Two lift motors hang in the middle of a duct at the end of a single cantilever, and that cantilever is your part. With x measured from the aircraft's centre, its inner end stops on a shoulder at x = 498 in a socket of 50.2 mm bore. A clamp of 50 mm bore and 16 mm width holds it at x = 760. At the outer end a split collar of 50 mm bore grips it from x = 1,335 to a stop at 1,410, and the rotors' common axis is at 1,470.

The worst load is 1,308 N upward on that axis. Neither end may turn. Two motor controllers sit beside it at x = 1,000, one on each side. From there six leads of 6 mm and two of 2 mm must reach the motors without hanging in the airflow. Where they pass through the metal, bought rubber grommets guard them, which fit a 22 mm hole and have a 19 mm bore. It works in spray and rotor wash. We build 72 a year.

The bores fix a 50 mm round outside, and the leads want a hollow inside, so it is a tube. What remains is alloy and wall. From the clamp's outer edge to the rotor axis is 702 mm, so the moment is 918 N m. A 2 mm wall has a section modulus of 3,480 mm³, which gives 264 MPa. That is about the yield of common 6061, so I take 7075-T6. It is only sawn, drilled and anodised, never welded.

The 46 mm bore holds all eight leads. They enter through a 22 mm hole on each side at x = 1,000, four leads to a hole. Each hole gets its grommet before the leads are drawn in, for the bare edge of a 2 mm wall would chafe through their insulation. On the sides the holes lie round the neutral axis, where bending stress is low.

An 8.2 mm hole in the top at x = 510 takes a screw that clocks the arm in its socket. A 5.2 mm hole through top and bottom at x = 1,363 does the same for the motor collar, well out where the moment is small.

CAD program (FreeCAD, mm):

```python
"""Arm."""

import FreeCAD as App
import Part
from FreeCAD import Vector

DUCT_AT = 1470
CLAMP_AT = (510, 760)
ARM_D, ARM_WALL, ARM_FROM = 50, 2, 498
ARM_LOCK_D, ARM_PIN_D = 8.2, 5.2   # holes for the screws that keep the arm and its mount from twisting
ESC_AT = 1000
LEAD_HOLE = 22
COLLAR_STOP = -60
PIN_X = -107
ARM_TO = DUCT_AT + COLLAR_STOP

X, Y, Z = Vector(1, 0, 0), Vector(0, 1, 0), Vector(0, 0, 1)

start = Vector(ARM_FROM, 0, 0)
tube = Part.makeCylinder(ARM_D / 2, ARM_TO - ARM_FROM, start, X)
bore = Part.makeCylinder(ARM_D / 2 - ARM_WALL, ARM_TO - ARM_FROM, start, X)

# the lock hole goes through the upper wall only
lock_hole = Part.makeCylinder(ARM_LOCK_D / 2, ARM_D, Vector(CLAMP_AT[0], 0, 0), Z)
pin_hole = Part.makeCylinder(ARM_PIN_D / 2, 2 * ARM_D, Vector(DUCT_AT + PIN_X, 0, -ARM_D), Z)
lead_hole = Part.makeCylinder(LEAD_HOLE / 2, 2 * ARM_D, Vector(ESC_AT, -ARM_D, 0), Y)

result = tube.cut(bore).cut(lock_hole).cut(pin_hole).cut(lead_hole)
Part.show(result)
```
